This is the fixed half of a folding drone arm's joint, 1,600 a year; x runs outward from the joint's face along the arm, z up. It is held between two plates at z = ±20 mm by M3 screws at x = -58 and -38, y = ±9, and fills a 50.8 mm round opening in the body's shell near x = -24; at x = 0 it meets a 36 mm round face whose 7 mm lug, with a 0.8 mm brake plate on each side, turns 90° downward on a 4 mm pin with an M4 end and 8.15 mm head at x = -6, z = -12, the lug's underside lying 4.7 mm below the pin. A locking sleeve screws on with M38 x 1.5 and clicks on an M4 ball plunger at radius 20.5, a harness needs a 14 mm passage, and the rotor lifts with 65 N at x = 322.

Most of the piece is round, so it is turned from 6061 bar, then milled for its flats and fork.

Behind the joint a light tube is enough. Its waist is 29 mm outside and 26 mm inside, with a section modulus of 847 mm³. At x = -28 the lift gives 65 x 350 = 22.8 N m, or 27 MPa. Two 8 mm collars, cut flat at z = ±20, meet the plates and give the M3 threads 8 mm of depth without breaking into the bore.

A 50 mm flange fills the shell's opening with 0.4 mm all round and holds the ball plunger. The M38 thread ends at x = -11, just behind the fork's floor at -10.7, so the slot does not interrupt it. That floor also stops the lug at 90°. The fork is 8.7 mm wide: lug, two brake plates and 0.1 mm of play. The lower front edge is rounded about the pin at 6 mm, so the moving half swings past.

The model, in FreeCAD:

```python
"""Arm root."""

import FreeCAD as App
import Part
from FreeCAD import Vector

BAY = 40  # between the two plates
M3, M4 = 3, 4
EDGE = 0.5  # lead-in chamfer
PIVOT = (-6, -12)  # x, z of the hinge pin
HEAD_BORE = 8.2
BRAKE_T = 0.8
PASSAGE = 14
JOINT_D = 36
ROOT_WALL = -14
LUG_W = 7
LUG_UNDER = 4.7
FORK_PLAY = 0.1
FORK = (-LUG_W / 2 - BRAKE_T - FORK_PLAY, LUG_W / 2 + BRAKE_T)  # y of the near and the far ear
FLANGE_D, FLANGE = 50, (-28, -20)
ROOT_W, ROOT_BORE, ROOT_WAIST, ROOT_COLLAR_D, ROOT_COLLAR = 30, 26, 29, 49, 8
ROOT_ROWS, ROOT_SCREW_Y, ROOT_TAP = (-58, -38), 9, 8
ROOT_RECESS, ROOT_RECESS_D = (-25, -15), 32  # lightening, inside the flange
ROOT_SCREWS = [(x, y) for x in ROOT_ROWS for y in (ROOT_SCREW_Y, -ROOT_SCREW_Y)]
ROOT_TAIL = ROOT_ROWS[0] - ROOT_COLLAR / 2
THREAD_D = 38
THREAD = (-17.5, -11)
THREAD_RELIEF = (35.6, 38.4)
CATCH_R = 20.5
X, Y, Z = Vector(1, 0, 0), Vector(0, 1, 0), Vector(0, 0, 1)


def half_section(points):
    """Half section of a turned piece along x, from (x, diameter) pairs."""
    corners = [Vector(x, d / 2, 0) for x, d in points]
    return Part.Face(Part.makePolygon(corners + corners[:1]))


(back, front), tail, relief = FLANGE, ROOT_TAIL, THREAD_RELIEF[0]
collars = [p for x in ROOT_ROWS for p in ((x - ROOT_COLLAR / 2, ROOT_WAIST), (x - ROOT_COLLAR / 2, ROOT_COLLAR_D), (x + ROOT_COLLAR / 2, ROOT_COLLAR_D), (x + ROOT_COLLAR / 2, ROOT_WAIST))]
nose = [(front, relief), (THREAD[0], relief), (THREAD[0], THREAD_D), (THREAD[1] - 1, THREAD_D), (THREAD[1], JOINT_D), (-EDGE, JOINT_D), (0, JOINT_D - 2 * EDGE)]
recess = [(ROOT_RECESS[1], ROOT_BORE), (ROOT_RECESS[1], ROOT_RECESS_D), (ROOT_RECESS[0], ROOT_RECESS_D), (ROOT_RECESS[0], ROOT_BORE)]
bore = [(0, PASSAGE + 2), (-1, PASSAGE), (ROOT_WALL + 0.3, PASSAGE), (ROOT_WALL, PASSAGE + 0.6), (ROOT_WALL, ROOT_BORE), *recess, (tail + EDGE, ROOT_BORE), (tail, ROOT_BORE + 2 * EDGE)]
round_r = JOINT_D / 2 + PIVOT[1]
pivot = Vector(PIVOT[0], 0, PIVOT[1])

section = half_section([*collars[1:], (back, ROOT_WAIST), (back, FLANGE_D), (front - 1, FLANGE_D), (front, FLANGE_D - 2), *nose, *bore])
root = section.revolve(Vector(0, 0, 0), X, 360)

# flats for the two plates
flats = Part.makeCylinder(FLANGE_D, back - tail, Vector(tail, 0, 0), X)
flats = flats.cut(Part.makeBox(back - tail, ROOT_W, BAY, Vector(tail, -ROOT_W / 2, -BAY / 2)))
root = root.cut(flats)

for x, y in ROOT_SCREWS:
    for s in (1, -1):
        root = root.cut(Part.makeCylinder(M3 / 2, ROOT_TAP, Vector(x, y, s * BAY / 2), Z * -s))

# the fork; its floor is the folded stop
root = root.cut(Part.makeBox(20, FORK[1] - FORK[0], THREAD_D, Vector(PIVOT[0] - LUG_UNDER, FORK[0], -THREAD_D)))

# rounded about the pin, so that the socket swings past
rounding = Part.makeBox(2 * round_r, JOINT_D, 2 * round_r, pivot + Vector(0, -JOINT_D / 2, -2 * round_r))
rounding = rounding.cut(Part.makeCylinder(round_r, JOINT_D, pivot - Y * (JOINT_D / 2), Y))
root = root.cut(rounding)

# for the pin's thread and its head
root = root.cut(Part.makeCylinder(M4 / 2, JOINT_D / 2, pivot, Y))
root = root.cut(Part.makeCylinder(HEAD_BORE / 2, JOINT_D / 2, pivot, -Y))

# for the sleeve's catch
root = root.cut(Part.makeCylinder(M4 / 2, front - back, Vector(back, CATCH_R, 0), X))

result = root.removeSplitter()
Part.show(result)
```
